This shaft passes a servo's torque, 10 N·m at peak, from a reduction belt to the belt that lifts a printing carriage, and turns an encoder. Take the inner face of the first 6001 bearing (12 x 28 x 8 mm) as zero: the second bearing's inner face is at 37 mm, and the lift pulley (bore 14, 5 mm key, 30 long) lies between them with its belt at 14 mm, pulling 1,000 N. Outside the first bearing sits a pulley with bore 12 and a 4 mm key, from -44 to -14 mm, its belt pulling 400 N at -34 mm; beyond the second, an encoder with an 8 mm bore clamps at about 82 mm. We need 200 a year.

The hardest-worked place is the first bearing, because the outer pulley overhangs it. Its belt pulls 30 mm from the bearing's middle: 400 x 30 = 12 N·m, or 71 MPa in a 12 mm shaft, and the torque adds 30 MPa of shear. C45 takes that easily.

I turn it from bar, 131 mm long, with both bearing journals cut in one chucking so that they run true to each other. The 14 mm body between them makes a shoulder for each bearing. The journals are 12.01 mm for a light press. The overhung end is 11.98 mm, so the bearing slides along it and only grips at its seat, and the pulley slips on by hand.

Two key seats, 18 mm long, face the same way and are milled in the 12 and 14 mm lengths. The far end steps down to a 40 mm stub of 7.98 mm for the encoder.

The part in CadQuery (millimetres):

```python
"""Lift shaft. z = 0 is the first bearing's shoulder; the overhung end points to -z"""

import cadquery as cq

LEAD_IN = 0.4
SLIP = 0.02
KEYS = {12: (4, 2.5, 7.8), 14: (5, 3, 9.3)}  # DIN 6885, by shaft: key, depth of its seat, from the axis to the hub's keyway
SHAFT_D = 14
UPRIGHT_Y = (345, 605)
MAST_Y = sum(UPRIGHT_Y) / 2
SHAFT_BEARING = (12, 17.1, 28, 8)
JOURNAL_D = SHAFT_BEARING[0] + 0.01
PULLEY_WIDTH = 20
STAGE_Y = 427
PILLOW_Y = (461, 498)
SHAFT_SPAN, JOURNAL, STUB_D, STUB, KEY_LENGTH = PILLOW_Y[1] - PILLOW_Y[0], 10, 8, 40, 18
OVERHANG_D, OVERHANG = SHAFT_BEARING[0], PILLOW_Y[0] - STAGE_Y + PULLEY_WIDTH / 2
KEYS_AT = {OVERHANG_D: STAGE_Y + 3 - PILLOW_Y[0], SHAFT_D: MAST_Y + 3 - PILLOW_Y[0]}

journal, body, stub, end = JOURNAL_D / 2, (SHAFT_D - SLIP) / 2, (STUB_D - SLIP) / 2, SHAFT_SPAN + JOURNAL
seat = (OVERHANG_D - SLIP) / 2
shaft = (
    cq.Workplane("XZ")
    .polyline([(0, -OVERHANG), (seat - LEAD_IN, -OVERHANG), (seat, LEAD_IN - OVERHANG), (seat, -JOURNAL - 1), (journal, -JOURNAL), (journal, 0),
               (body, 0), (body, SHAFT_SPAN), (journal, SHAFT_SPAN), (journal, end - LEAD_IN), (journal - LEAD_IN, end), (stub, end),
               (stub, end + STUB - LEAD_IN), (stub - LEAD_IN, end + STUB), (0, end + STUB)])
    .close()
    .revolve(360, (0, 0, 0), (0, 1, 0))
)
for size, z in KEYS_AT.items():
    key, depth, _ = KEYS[size]
    keyway = (
        cq.Workplane("YZ", origin=(size / 2 - depth, 0, z))
        .slot2D(KEY_LENGTH, key, 90)
        .extrude(depth)
    )
    shaft = shaft.cut(keyway)

result = shaft
```
